A video transmitter on a small quadcopter must pass its heat down into an aluminium plate. The two are held 0.5 mm apart by a soldered bush, 3 mm in diameter, through which one screw clamps them. From a datum on the transmitter's centre line, 10.5 mm ahead of its rear edge, with x forward and y to the left, its underside spans x = -10.5 to 9 and y = -7 to 7 mm and then tapers to x = 14.5, the bush stands at (11.4, 1), and soldered wires occupy the right-hand edge up to y = -3.8. The plate lies under the transmitter from x = -8 to past the bush and from y = -2.4 to 6.9. The gap needs a filler that conducts heat but no current, keeps off the soldered wires and steadies the end away from the screw against vibration. One goes into each of 1,000 craft a year.

The bush fixes the gap at 0.5 mm. Air in that gap would insulate, so I fill it with heat-conducting silicone strip, which is also an electrical insulator. It is adhesive on both faces: the single screw holds one end of the transmitter, and the glued pad keeps the other from rattling.

The size is 15 x 8 mm. Centred 2 mm to the left of the datum, it ends at y = -2, 1.8 mm from the wires, and its front edge is 2.4 mm from the bush. Squeezed from 0.6 to 0.5 mm, it spreads by about 0.5 mm all round; strip that is 10% too thick spreads by about 0.8 mm, which still leaves 1 mm to the wires. It may then stand up to 0.4 mm over the plate's edge, which does no harm. A larger pad would waste more of itself over that edge, which is 0.4 to 0.9 mm away at the right, rear and left, and on the right it would also crowd the solder points.

Die cutting from strip needs only a plain rectangle. The corners have a 1 mm radius, so that they do not lift and peel. The pad is 0.6 mm thick, in a soft grade, so that it is squeezed by 0.1 mm. Such strip varies by about 10% in thickness, so a 0.5 mm pad could leave 0.05 mm of air, which insulates, and pressing harder would not help, because the bush stops the transmitter at 0.5 mm. At 0.6 mm, even a thin pad of 0.54 mm is squeezed.

CAD program (FreeCAD, mm):

```python
"""Module pad, under the transmitter. The origin is the middle of its lower face, at x = 0, y = 2 from the transmitter's datum; z points up to the transmitter."""

import FreeCAD as App
import Part
from FreeCAD import Vector

PAD_R = 1  # corners of the die-cut pads
MODULE_PAD = (15, 8, 0.6)  # before fitting; the bush lets it be squeezed to 0.5


def flat_pad(length, width, thickness):
    pad = Part.makeBox(length, width, thickness, Vector(-length / 2, -width / 2, 0))
    corners = [
        e
        for e in pad.Edges
        if abs(e.Vertexes[0].Point.z - e.Vertexes[-1].Point.z) > thickness / 2
    ]
    return pad.makeFillet(PAD_R, corners)


result = flat_pad(*MODULE_PAD)
Part.show(result)
```
